- A small housing at the end of a hand exoskeleton's cable, where the desk cable plugs in.
- Socket: 15-way D-sub, mounted from behind. Standard cut-out 28.8 by 11.4 mm, screws 33.3 mm apart, flange 39.1 by 12.5 mm. With flange and solder cups it reaches 9 mm behind the panel.
- Cable: 6 mm jacket, with 14 cores to solder.
- A loose clamp half, 16.8 mm wide and 5.6 mm long with M2 threads 11.2 mm apart, presses the jacket against the housing.
- A pull on the cable must not reach the solder joints.
- It must open for soldering and repair.
- It hangs from the cable, so it should be light, and it may fall 750 mm. 10 a year.

Fourteen soldered cores need space behind the socket, and that sets the width. At 23 mm outside with 1.2 mm walls, 20.6 mm is left inside; the socket takes 9, and the wires have 11.6.

I print it in PA12, thin and tough enough for something that swings and gets dropped. The cut-out is 0.2 mm larger on each side than the standard's, to allow for the printer. A slot on the same centre line takes the socket's screws.

The cable enters from above, over one end of the socket. There a block grown from the wall forms half of the clamp. Its bore narrows to 5.2 mm over a 2 mm land, so two screws from outside squeeze the 6 mm jacket and take any pull.

The box is 64 mm long. It is tall only at the cable's end and slopes down from 22 to 15 mm over the socket. The underside is open for soldering, with two bosses for a lid's inserts.

CAD program (CadQuery, mm):

```python
"""Connector box."""

import cadquery as cq

M2 = 2
M2_CLEAR = 2.4
M3_CLEAR = 3.4
INSERT_LENGTH, INSERT_OVER, INSERT_BOSS_D = 4, 1, 5.6  # heat-set inserts: the hole is the thread + 1
FIT = 0.2
CABLE_D = 6
CLAMP_W, CLAMP_L, CLAMP_SCREW_X, CLAMP_GRIP, CLAMP_LAND = 16.8, 5.6, 5.6, 5.2, 2  # a land in the middle of the clamp's length squeezes the jacket
BOX_L = 64
BOX_W = 23
BOX_H = 24
BOX_LOW = 17
BOX_RIDGE = -8
BOX_WALL = 1.2
BOX_CORNER = 3
BOX_ENTRY, BOX_ENTRY_D, BOX_CLAMP_Z = (-19.5, -4), 7, 18.8
LID_T = 2
BOX_SCREWS = [(-28.5, 8), (28.5, -8)]
SOCKET_X = 0
SOCKET_Z = 9.5
SOCKET_PITCH = 33.3
SOCKET_CUTOUT = (28.8, 11.4)


def insert_holes(plane, points, thread=M2, tip=1.5):
    """The seats of heat-set inserts, with room for the screws' tips under them."""
    seats = plane.pushPoints(points).circle((thread + INSERT_OVER) / 2).extrude(INSERT_LENGTH)
    tips = plane.pushPoints(points).circle((thread + 0.4) / 2).extrude(INSERT_LENGTH + tip)
    return seats.union(tips)


CLAMP_SCREWS = [(way * CLAMP_SCREW_X, 0) for way in (-1, 1)]
BOX_CLAMP = (*BOX_ENTRY, BOX_CLAMP_Z)


def cable_way():
    way_through = cq.Workplane("XY", origin=BOX_CLAMP).circle(CLAMP_GRIP / 2).extrude(CLAMP_L / 2, both=True)
    for way in (-1, 1):
        mouth = (
            cq.Workplane("XY", origin=BOX_CLAMP)
            .workplane(offset=way * CLAMP_LAND / 2)
            .circle(CABLE_D / 2)
            .extrude(way * CLAMP_L / 2)
        )
        way_through = way_through.union(mouth)
    return way_through


def box_body(inset):
    half, top = BOX_L / 2 - inset, BOX_H - inset

    def is_rounded(edge):
        center = edge.Center()
        ridge = abs(center.y) < 1 and abs(center.x) < half - 1
        return center.z > LID_T + 1 and not ridge

    return (
        cq.Workplane("XZ")
        .polyline([(-half, LID_T), (half, LID_T), (half, BOX_LOW - inset), (BOX_RIDGE, top), (-half, top)])
        .close()
        .extrude(BOX_W / 2 - inset, both=True)
        .edges(cq.selectors.NearestToPointSelector((BOX_RIDGE, 0, top)))
        .fillet(4 * BOX_CORNER)
        .edges()
        .filter(is_rounded)
        .fillet(BOX_CORNER - inset)
    )


rim = cq.Workplane("XY", origin=(0, 0, LID_T))
saddle = (
    cq.Workplane("XZ", origin=BOX_CLAMP)
    .rect(CLAMP_W, CLAMP_L)
    .extrude(BOX_W / 2 + BOX_ENTRY[1] - BOX_WALL / 2)
)
bosses = rim.pushPoints(BOX_SCREWS).circle(INSERT_BOSS_D / 2).extrude(2 * INSERT_LENGTH)

# the standard's cut-out, with room for the printer's error
socket_plane = cq.Workplane("XZ", origin=(SOCKET_X, BOX_W / 2, SOCKET_Z))
socket = (
    socket_plane.rect(*[size + 2 * FIT for size in SOCKET_CUTOUT])
    .extrude(BOX_WALL)
    .edges("|Y")
    .fillet(2)
    .union(socket_plane.slot2D(SOCKET_PITCH + M3_CLEAR, M3_CLEAR).extrude(BOX_WALL))
)

entry = (
    cq.Workplane("XY", origin=(*BOX_ENTRY, BOX_H))
    .circle(BOX_ENTRY_D / 2)
    .extrude(-(BOX_H - BOX_CLAMP_Z - CLAMP_L / 2))
)
clamp_holes = (
    cq.Workplane("XZ", origin=BOX_CLAMP)
    .pushPoints(CLAMP_SCREWS)
    .circle(M2_CLEAR / 2)
    .extrude(BOX_W / 2)
)

result = (
    box_body(0)
    .cut(box_body(BOX_WALL))
    .union(saddle)
    .union(bosses)
    .cut(socket)
    .cut(entry)
    .cut(cable_way())
    .cut(clamp_holes)
    .cut(insert_holes(rim, BOX_SCREWS))
)
```
